A servomotor has to be joined to a right-angle gearbox on a moving carriage. Distances are from the gearbox's face, along the motor's axis.

- Gearbox: centring ring 60 mm across and 5 mm high; four M8 threads on a 75 mm circle, at 45° to the sides.
- Its clamping hub, 50 mm across, stands 60 mm out. The hub's M6 clamp screw lies at 48 mm and is tightened from the side once the motor is in.
- Motor: 130 mm square flange, centring ring 110 mm across and 4 mm high, four 9 mm holes at the corners of a 102.6 mm square.
- Motor shaft: 50 mm long; at least 25 mm of it must sit in the hub.
- Loads: 27 N m peak, and a 13 kg motor, 250 mm long from its flange, that is held only there.
- 120 a year.

The length comes first. At 80 mm the motor's shaft reaches back to 30 mm from the gearbox, so 30 mm of it sits in the hub.

I mill the piece from an aluminium block, 130 × 130 × 80; 120 a year don't repay a casting pattern. Both centring seats belong to the same piece, 60 mm at one end and 110 mm at the other, and they keep the shafts in line.

The gearbox end is a 12 mm floor with four 9 mm holes. Its screws go in through the 95 mm bore before the motor is fitted. Windows 54 mm long and 84 mm wide open all four sides, so the hub needs at most an eighth of a turn to bring its clamp screw to one of them.

What remains is four corner posts, 23 mm square with their outer edges chamfered. They take the motor's M8 threads, 22 mm deep. The motor's weight, 13 kg at about 205 mm, bends them with only 26 N m.

The model, in CadQuery:

```python
"""Motor bell. Joins motor and gearbox; X = 0 on the gearbox, its windows reach the clamping hub."""

import math
import cadquery as cq

BELL_L = 80
MOTOR = 130
BELL_HOLES = [(37.5 * math.cos(a), 37.5 * math.sin(a)) for a in (math.pi / 4 + k * math.pi / 2 for k in range(4))]
MOTOR_HOLE = 51.3
BELL_WINDOW = (54, 84)  # openings on all four sides
PILOT_D = 60

body = (
    cq.Workplane("XY")
    .box(BELL_L, MOTOR, MOTOR)
    .translate((BELL_L / 2, 0, 0))
    .edges("|X")
    .chamfer(8)
)
body = (
    body.faces(">X")
    .workplane(origin=(BELL_L, 0, 0))
    .cboreHole(PILOT_D, 95, BELL_L - 12)
    .faces(">X")
    .workplane(origin=(BELL_L, 0, 0))
    .hole(110, 5)
)
body = body.faces("<X").workplane(origin=(0, 0, 0)).pushPoints(BELL_HOLES).hole(9, 12)
body = (
    body.faces(">X")
    .workplane(origin=(BELL_L, 0, 0))
    .rarray(2 * MOTOR_HOLE, 2 * MOTOR_HOLE, 2, 2)
    .hole(8, 22)
)

window = (
    cq.Workplane("XY")
    .box(*BELL_WINDOW, 2 * MOTOR)
    .edges("|Z")
    .fillet(7)
    .translate((BELL_L / 2, 0, 0))
)

result = body.cut(window).cut(window.rotate((0, 0, 0), (1, 0, 0), 90))
```
